Forty times a year, a wafer cleaning machine needs a panel low inside its front door that carries the water controls. The operator crouches in front and looks down at it. It is screwed to two frame bars, whose M5 holes lie in a line across the cabinet, at 0 and 190 mm. It carries a manifold 152 x 25.4 on two M4 screws 90 apart, four needle valves with M12 panel bushes and 20 mm knobs, and two flow switches 44 x 110, each on two M4 screws 20 apart. Together they weigh 0.8 kg, and a hand may push a knob with 50 N. From the first hole there is room for 100 to the left, 340 to the right, 25 forward, 200 back and 250 up. Deionised water may drip on it.

Someone crouching should see every knob and reach it, so the face leans back at 58 degrees from level. One sheet of 304, 1.52 thick, laser cut and folded once, gives both face and foot; bare stainless stands the drips.

The face is 330 wide and 195 long, which rises 165 and runs back 103. The manifold lies along the top. The four needle valves sit below it at a pitch of 50, which leaves 30 between knobs for fingers. The first valve's hole is 35 from the left edge, so the last knob has 30 to the flow switch on its right too. With the first hole 50 from the edge, that gap would be only 15, which is tight for a finger. The flow switches stand side by side at the right.

The foot is 30 deep, with its two 5.5 holes on its middle line. A 50 N push on a knob 55 up the slope bends the fold with 2750 N mm. Even if only 60 mm of fold beside one bar took it all, that is 2750 / 23 mm³ = 120 MPa, so no side flanges are needed. Bushes go in 12.4 holes and M4 screws in 4.5 holes. The sheet also has two 19 mm holes near its top edge.

CAD program (CadQuery, mm):

```python
"""Valve panel. The origin is halfway along the fold, level with the foot's underside; the first frame hole is at x = -150, y = -15."""

import math
import cadquery as cq


def on_circle(radius, angle, centre=(0, 0)):
    return centre[0] + radius * math.cos(math.radians(angle)), centre[1] + radius * math.sin(math.radians(angle))


def about(size, middle=0):
    return middle - size / 2, middle + size / 2


def grid(us, vs):
    return [(u, v) for u in us for v in vs]


def row(first, pitch, count):
    return [first + pitch * n for n in range(count)]


SKIN = 1.52
CLEAR = {3: 3.4, 4: 4.5, 5: 5.5, 6: 6.6, 8: 9}
SMALL_BUSH = 12
BUSH_PLAY = 0.4
UNIT_SCREWS = grid(about(20), [0])  # two M4 in the back of each small unit
BAR_X = (225, 385, 545, 735, 905, 1005)
BAR_HOLES_Y = (75, 310, 520)
SLOPE, SLOPE_Y, SLOPE_FOOT = 58, 90, 30
VALVE_PANEL = ((530, 860), 195)
HEADER_SCREWS = (33, 123)
WATER_HEADER_AT, NEEDLES_AT, FLOW_SWITCHES_AT = (-135, 160), grid(row(-130, 50, 4), [55]), ((82, 85), (132, 85))
SPARE_PORTS = grid((30, 116), [178])


def size_of(span):
    return span[1] - span[0]


def middle_of(span):
    return sum(span) / 2


def shifted(points, by):
    return [(u + by[0], v + by[1]) for u, v in points]


SLOPE_BACK = cq.Plane(origin=(0, 0, 0), xDir=(1, 0, 0), normal=(0, *on_circle(1, SLOPE + 90)))
WATER_HEADER_SCREWS = shifted(grid(HEADER_SCREWS, [0]), WATER_HEADER_AT)
FLOW_SWITCH_SCREWS = [screw for centre in FLOW_SWITCHES_AT for screw in shifted(UNIT_SCREWS, centre)]


def sloped_panel_screws(x):
    return [(bar - middle_of(x), BAR_HOLES_Y[0] - SLOPE_Y) for bar in BAR_X if x[0] < bar < x[1]]


def folded(length, width, t=SKIN):
    """A foot and a slope in one sheet, bent at one thickness."""
    top = on_circle(length, SLOPE)
    inner = (-t * math.tan(math.radians(SLOPE / 2)), t)
    return (
        cq.Workplane("YZ")
        .polyline([(-SLOPE_FOOT, 0), (0, 0), top, on_circle(t, SLOPE + 90, top), inner, (-SLOPE_FOOT, t)])
        .close()
        .extrude(width / 2, both=True)
        .edges(cq.selectors.NearestToPointSelector((0, 0, 0)))
        .fillet(2 * t)
        .edges(cq.selectors.NearestToPointSelector((0, *inner)))
        .fillet(t)
    )


def sloped_panel(x, length, holes):
    panel = folded(length, size_of(x))
    panel = panel.cut(cq.Workplane("XY").pushPoints(sloped_panel_screws(x)).circle(CLEAR[5] / 2).extrude(SKIN))
    for d, centres in holes.items():
        panel = panel.cut(cq.Workplane(SLOPE_BACK).pushPoints(centres).circle(d / 2).extrude(SKIN))
    return panel


result = sloped_panel(
    *VALVE_PANEL,
    {CLEAR[4]: WATER_HEADER_SCREWS + FLOW_SWITCH_SCREWS, SMALL_BUSH + BUSH_PLAY: NEEDLES_AT, 19: SPARE_PORTS},
)
```
